We need the piece that joins two frame bars at each corner of a cabinet door, 400 mm square and 28 mm deep. Measure from the door's outer edges and back face.

- **Bars:** hollow aluminium, 35 mm wide, outer front edge rounded to 14 mm. They end about 35 mm from the door's edges, sawn to suit your faces. The cavity starts 4 mm from the back and spans 1.5 to 24.7 mm from the outer edge; past 14 mm depth the rounding narrows it. A countersunk hole for a 3.5 x 13 tapping screw sits 45 mm along, 14 mm in.
- **Gasket:** 12 mm wide, centred 29 mm from both edges. Its foot, 4.6 wide and 4.2 deep, turns the corner.
- **Cabinet behind:** corners rounded to 15 mm.

Pressing 50 N on the door's free edge bends each joint by 4.1 N m (25 N per bar x 165 mm). Indoors, 5 to 40 °C, mild detergent. 8,000 a year.

Two bars, a gasket and two roundings meet here, and 8,000 a year pays for a mould, so the corner is injection moulded in ABS, which takes mild detergent.

The body is a shell with 2.5 mm walls, open at the back. Its 14 mm nose and 15 mm corner continue the bars and the cabinet. The outside has 0.6 degrees of draft, and the bars are sawn to match.

An open trough enters each bar by nearly 20 mm, with 0.15 mm play at each side. It is 12 mm deep, because beyond that the bar's rounding would foul it. The 4.1 N m puts about 7 MPa on its root (4,100 N mm / 600 mm³), which is low for ABS. A 10 mm long boss with a 2.8 mm pilot takes the screw behind the bar's 4 mm wall.

An angled wall inside supports the gasket round the corner. Slots 5.6 mm wide and 4.7 mm deep through the inner walls let its foot pass from bar to bar.

The part in FreeCAD (millimetres):

```python
"""Door corner."""

from math import radians, tan

import FreeCAD as App
import Part
from FreeCAD import Vector

FRAME = 35
EDGE_R = 15
DOOR_T = 28
NOSE_R = 14
WALL = 1.5
SCREW_WALL = 4
T_WIDE = 5.6
BARB_DEEP = 4.7
GASKET_AT = 29
PILOT = 2.8
DOOR_CELL = GASKET_AT - T_WIDE / 2 - WALL
SKIN = 2.5
DRAFT = 0.6
PLAY = 0.15
CORNER_W = FRAME + 0.4  # at the parting; the draft brings it down to FRAME
SPIGOT_L = 20
SPIGOT_SCREW = (10, 14)
SPIGOT_BOSS = 14


def drafted(height):
    """How far a wall leans over a height."""
    return height * tan(radians(DRAFT))


def outline(points, z):
    points = [Vector(x, y, z) for x, y in points]
    return Part.makePolygon(points + points[:1])


def rect(x0, y0, x1, y1, z):
    return outline([(x0, y0), (x1, y0), (x1, y1), (x0, y1)], z)


def block(x0, y0, x1, y1, z, height):
    """A rectangle extruded upwards, with its four walls drafted inwards."""
    d = drafted(height)
    return Part.makeLoft([rect(x0, y0, x1, y1, z), rect(x0 + d, y0 + d, x1 - d, y1 - d, z + height)], True, True)


def peg(d, root, tip, x, y):
    return Part.makeCone(d / 2, d / 2 - drafted(tip - root), tip - root, Vector(x, y, root))


def nosed(x0, y0, x1, y1, r, z):
    """A rectangle with one corner of its lower edge rounded."""
    arc = Part.makeCircle(r, Vector(x0 + r, y0 + r, z), Vector(0, 0, 1), 180, 270)
    points = [(x0 + r, y0), (x1, y0), (x1, y1), (x0, y1), (x0, y0 + r)]
    sides = Part.makePolygon([Vector(x, y, z) for x, y in points])
    return Part.Wire([arc] + sides.Edges)


def spigots(side, top):
    """A corner's two open troughs with screw bosses, which enter the extrusions"""
    y0, y1, tip = WALL + PLAY, side - PLAY, FRAME + SPIGOT_L
    floor = SCREW_WALL + SKIN
    trough = block(FRAME - 1, y0, tip, y1, SCREW_WALL, top - SCREW_WALL)
    # the draft widens the inside upwards and rounds its corners
    inside = [
        rect(FRAME - 2, y0 + SKIN, tip - SKIN, y1 - SKIN, z).makeOffset2D(drafted(z - SCREW_WALL))
        for z in (floor, top)
    ]
    trough = trough.cut(Part.makeLoft(inside, True, True))
    x, y = FRAME + SPIGOT_SCREW[0], SPIGOT_SCREW[1]
    trough = trough.fuse(peg(7.5, SCREW_WALL, SPIGOT_BOSS, x, y)).removeSplitter()
    trough = trough.cut(peg(PILOT, SCREW_WALL, SPIGOT_BOSS, x, y))
    return [trough, trough.mirror(Vector(0, 0, 0), Vector(1, -1, 0))]


def door_nose(inset):
    top = DOOR_T - inset
    wires = []
    for z in (0, top):
        low, high = inset + drafted(z), CORNER_W - inset - drafted(z)
        wires.append(nosed(low, low, high, high, EDGE_R - inset - drafted(z), z))
    nose = Part.makeLoft(wires, True, True)
    edges = [
        e for e in nose.Edges
        if abs(e.CenterOfMass.z - top) < 1e-3 and e.CenterOfMass.x + e.CenterOfMass.y < CORNER_W
    ]
    return nose.makeFillet(NOSE_R - inset, edges)


def gasket_seat(d, z):
    a, b, c = near - SKIN + d, near - d, FRAME - d
    return outline([(a, a), (c, a), (c, b), (b, b), (b, c), (a, c)], z)


near, far = GASKET_AT - T_WIDE / 2, GASKET_AT + T_WIDE / 2

# an angled wall is the gasket's seat round the corner
seat = Part.makeLoft([gasket_seat(drafted(DOOR_T), 0), gasket_seat(0, DOOR_T)], True, True)
hollow = door_nose(SKIN).cut(seat)

part = door_nose(0).multiFuse(spigots(DOOR_CELL, 16)).removeSplitter()
part = part.cut(hollow)

# the gasket's foot turns the corner
part = part.cut(block(near, near, CORNER_W + 1, far, 0, BARB_DEEP))
part = part.cut(block(near, near, far, CORNER_W + 1, 0, BARB_DEEP))

result = part.removeSplitter()
Part.show(result)
```
